Design the rim that joins a solid rubber tyre to a driven axle on a small inspection robot, 400 a year. With z outward from the hull's side, the tyre has a 124 mm bore and runs from z = 13 to 95, where it is bonded; the axle has a 17 mm seat with a 5 × 5 × 22 mm key, a 36 mm flange to clamp against at z = 58, and an end screw with a 25 mm washer just beyond its end at z = 82.5. The rim must turn around a fixed housing 62 mm across whose screw heads reach z = 55, and clear a fixed push screw that reaches 66 mm from the axis up to z = 9.3; it passes 15 N m, or 30 N m if the wheel jams, and nobody's finger may reach the fixed screws through it.

Fixed parts fill the inner side, so the web must sit outboard of them. It starts at z = 58, on the axle's flange, and the barrel around it is open to 114 mm towards the hull.

The rim is turned from 6061 bar, with tyre seat and bore in one chucking so that the tyre runs true. The hub is 25 mm long and ends at z = 83, half a millimetre past the axle, so the end washer clamps the rim and not the axle. At 30 N m the key presses with 30 / 0.0085 = 3.5 kN on about 34 mm², or 104 MPa, which 6061 can take.

A ring 17 mm deep is milled from the outer face between 40 and 112 mm. It leaves an 8 mm web without openings, so no finger gets through. A 128 mm lip locates the tyre at z = 13; it starts at z = 11, clear of the push screw.

The part in FreeCAD (millimetres):

```python
"""Rim. Its web is closed and smooth, so that no finger reaches the fixed screw heads behind it."""

import FreeCAD as App
import Part
from FreeCAD import Vector

KEY = (5, 5, 3, 2.3)
LEAD_IN = 0.5
TYRE_W = 82
TYRE_IN = 13
RIM_D, RIM_WALL, RIM_WEB, RIM_DISH = 124, 5, (58, 83), (40, 112, 17)  # the dish round the hub: its two diameters and its depth
WHEEL_SEAT = 17


def section(*points):
    """The half section of a round piece from corners (diameter, z), or (diameter, z, chamfer)."""
    spots, path = [Vector(p[0] / 2, 0, p[1]) for p in points], []
    for k, (spot, point) in enumerate(zip(spots, points)):
        neighbours = spots[k - 1], spots[(k + 1) % len(spots)]
        path += [spot + (n - spot).normalize() * point[2] for n in neighbours] if len(point) > 2 else [spot]
    return Part.Face(Part.makePolygon(path + [path[0]]))


def hub_keyway(bore, key=KEY):
    """A broached keyway toward +x, through a hub on the z axis."""
    return Part.makeBox(bore / 2 + key[3], key[0], 2000, Vector(0, -key[0] / 2, -1000))


def rim_blank():
    low, high, well, seat = TYRE_IN - 2, TYRE_IN + TYRE_W, RIM_D - 2 * RIM_WALL, RIM_D - 0.1
    return section((WHEEL_SEAT, RIM_WEB[0], LEAD_IN), (well, RIM_WEB[0]), (well, low, LEAD_IN), (RIM_D + 4, low, LEAD_IN), (RIM_D + 4, TYRE_IN), (seat, TYRE_IN), (seat, high, 1), (well, high, 1), (well, RIM_WEB[1]),
                   (WHEEL_SEAT, RIM_WEB[1], LEAD_IN))


hub, dish, depth = RIM_DISH
rim = rim_blank().revolve(Vector(0, 0, 0), Vector(0, 0, 1), 360)
floor = Vector(0, 0, RIM_WEB[1] - depth)
ring = Part.makeCylinder(dish / 2, depth, floor).cut(Part.makeCylinder(hub / 2, depth, floor))
rim = rim.cut(ring)
rim = rim.cut(hub_keyway(WHEEL_SEAT))

result = rim
Part.show(result)
```
